One member joins the patient's left hand grip, the block under the forearm rest, and a guide behind the back.

Datum: on the member's axis above the block; x outward, y rearward, z up.

- Block: flat top at z −12.5, M6 threads at (0, ±12). A forearm rest 25.2 mm wide inside straddles the member; its screws pass through, pressing with up to 500 N.
- Grip: for a 25 mm round, 135 mm long, upright at x 0, y −158, top at z 205. Its upper end is closed, 6 mm thick. It takes 150 N in any direction.
- Guide: 26 mm bore along x at y 236, z 0, 115 mm long. Its mouth is at x −159 in the middle setting.
- The block moves 40 mm inward and 30 mm outward from there. The member must stay in the guide, and not strike its closed inner end.
- The patient's body fills the space between; go round behind it.
- 60 a year.

Grip, rest and guide all suit a 25 mm round, so a single bent tube replaces any joints. It is mild steel, 2 mm wall, with two 40 mm bends: down from the grip, back over the block, then inward behind the patient.

The inner end lies at x −229, so 70 mm sits in the guide at the middle setting. With the block fully out 40 mm remains; fully in, the end stops 5 mm short of the guide's closed end.

The worst grip load acts 252 mm from the front screw hole: 150 N × 0.252 m = 38 N m. There the two 6.6 mm holes cut the tube's section modulus to about 490 mm³, which gives 77 MPa. The holes are drilled after bending, so that they stand upright relative to both bends. The forearm load passes straight down through the tube into the block.

The model, in build123d:

```python
"""Left arm tube."""

from build123d import *

CLEAR = {3: 3.4, 4: 4.5, 5: 5.5, 6: 6.6, 8: 9, 10: 11}
ARM_TUBE = 25
ARM_WALL = 2
ARM_BEND = 40
REST_X = 324
REST_Z = 1150
GRIP_Y = -158
GRIP_TOP = 1355
REST_REAR = 236
REST_END = 95
ARM_PATHS = [[(0, GRIP_Y, GRIP_TOP - 6 - REST_Z), (0, GRIP_Y, 0), (0, REST_REAR, 0), (side * (REST_END - REST_X), REST_REAR, 0)] for side in (1, -1)]
REST_SCREW_Y = 12
DOWN = (0, 0, -1)


def peg(d, spots, way, length, mode=Mode.ADD):
    with Locations(*[Location(Plane(spot, z_dir=way)) for spot in spots]):
        Cylinder(d / 2, length, align=(Align.CENTER, Align.CENTER, Align.MIN), mode=mode)


def drill(d, spots, way, depth):
    peg(d, spots, way, depth, Mode.SUBTRACT)


corners = ARM_PATHS[0]

with BuildPart() as part:
    with BuildLine() as path:
        FilletPolyline(*corners, radius=ARM_BEND)
    with BuildSketch(Plane(corners[0], z_dir=DOWN)):
        Circle(ARM_TUBE / 2)
        Circle(ARM_TUBE / 2 - ARM_WALL, mode=Mode.SUBTRACT)
    sweep(path=path.line)
    drill(CLEAR[6], [(0, s * REST_SCREW_Y, ARM_TUBE) for s in (1, -1)], DOWN, 2 * ARM_TUBE)

result = part.part
```
